- Closes a hand opening in the side of a machine's splash guard, so that the setter can reach the work.
- Opening: 365 mm wide, 230 mm high, corners R5, in a 2 mm steel wall.
- Seal: a 3 mm rubber frame on the wall's inner face, reaching 14 mm into the opening all round.
- Two steel hinges, each 60 mm long and 140 mm apart, sit on one upright edge. Their pins lie 5 mm outside the wall and 1.5 mm inside the opening's edge.
- A turn button on the wall holds the opposite edge flush with the wall's outer face.
- The inner face carries a drip strip and a small switch magnet.
- Loads: coolant spray and a hand. Yearly need: 300.

The latch holds the outer face flush, so the sheet's thickness alone decides how hard the door meets its seal. The seal begins 2 mm behind the wall's face. A 2 mm door would only touch it; at 2.5 mm it presses 0.5 mm into the rubber.

The door is a flat DC01 blank, 359 x 224 mm with R3 corners. That leaves 3 mm all round for hinge play and coating, and still laps the seal by 11 mm. It weighs 359 x 224 x 2.5 x 7.85e-6 = 1.6 kg, light enough for two small hinges.

I leave off folded edges: they would foul the seal, and the door is small. Laser cutting needs no tool, and mild steel takes the welded hinges, drip strip and pull tab before powder coating.

A plain door can't be pulled open: it lies flush, the seal closes the 3 mm gap round it, and its outer face gives fingers nothing to grip. So it has a steel pull tab, 40 mm high, standing 20 mm out and with R6 corners. The tab is cut from the same 2.5 mm sheet and adds only 15 g. It is welded upright on the outer face before coating, at mid-height and 80 mm in from the latch edge, clear of the turn button's swing.

The part in build123d (millimetres):

```python
"""Side door, drawn at its place in the machine: x = 0 and y = 0 are the middle of the splash guard, z = 0 is the floor.
The outer face lies at x = -550, and the hinges sit on the +y edge."""

import math
from build123d import *

DOOR_GAP = 3
WET_DOOR = 2.5  # thicker than the guard, so that it presses its seal
TRAY = (1100, 640)
SIDE_DOOR_Y, SIDE_DOOR_Z = (-130, 235), (1005, 1235)
ADD = Mode.ADD
UP = (0, 0, 1)
RIGHT = (1, 0, 0)
REAR = (0, 1, 0)


def about(middle, size):
    return middle - size / 2, middle + size / 2


def mid(pair):
    return (pair[0] + pair[1]) / 2


def extent(pair):
    return pair[1] - pair[0]


def rect(u, v, r=0):
    return [(u[0], v[0], r), (u[1], v[0], r), (u[1], v[1], r), (u[0], v[1], r)]


def centred(size, r=0, at=(0, 0), less=0):
    return rect(about(at[0], size[0] - 2 * less), about(at[1], size[1] - 2 * less), r)


def outline(points):
    """A face from corners (u, v) or (u, v, radius)."""
    corners, edges = [], []
    for k, point in enumerate(points):
        here, r = Vector(*point[:2]), point[2] if len(point) > 2 else 0
        back, on = ((Vector(*points[j % len(points)][:2]) - here).normalized() for j in (k - 1, k + 1))
        half = math.radians(back.get_angle(on)) / 2
        reach = r / math.tan(half) if r else 0
        corners.append((here + back * reach, here + on * reach))
        if r:
            edges.append(Edge.make_three_point_arc(corners[-1][0], here + (back + on).normalized() * (r / math.sin(half) - r), corners[-1][1]))
    edges += [Edge.make_line(a[1], b[0]) for a, b in zip(corners, corners[1:] + corners[:1]) if (a[1] - b[0]).length > 1e-6]
    return Face(Wire.combine(edges)[0])


def across(axis, at):
    """The sketch plane across an axis (X: y, z; Y: x, z; Z: x, y), and that axis."""
    return {"X": (Plane.YZ.offset(at), RIGHT), "Y": (Plane.XZ.offset(-at), REAR), "Z": (Plane.XY.offset(at), UP)}[axis]


def prism(axis, points, span, mode=ADD):
    plane, along = across(axis, min(span))
    extrude(plane * outline(points), amount=abs(extent(span)), dir=along, mode=mode)


GUARD_X = TRAY[0] / 2
TAB_OUT, TAB_HIGH, TAB_R, TAB_SETBACK = 20, 40, 6, 80  # pull tab; its setback is from the door's latch edge
TAB_X, TAB_Z = (-GUARD_X - TAB_OUT, -GUARD_X), about(mid(SIDE_DOOR_Z), TAB_HIGH)

with BuildPart() as door:
    prism("X", centred((extent(SIDE_DOOR_Y), extent(SIDE_DOOR_Z)), 3, (mid(SIDE_DOOR_Y), mid(SIDE_DOOR_Z)), DOOR_GAP), (-GUARD_X, WET_DOOR - GUARD_X))
    # The pull tab, of the same sheet, is welded upright on the outer face
    prism("Y", [(TAB_X[1], TAB_Z[0]), (TAB_X[0], TAB_Z[0], TAB_R), (TAB_X[0], TAB_Z[1], TAB_R), (TAB_X[1], TAB_Z[1])],
          about(SIDE_DOOR_Y[0] + DOOR_GAP + TAB_SETBACK, WET_DOOR))

result = door.part
```
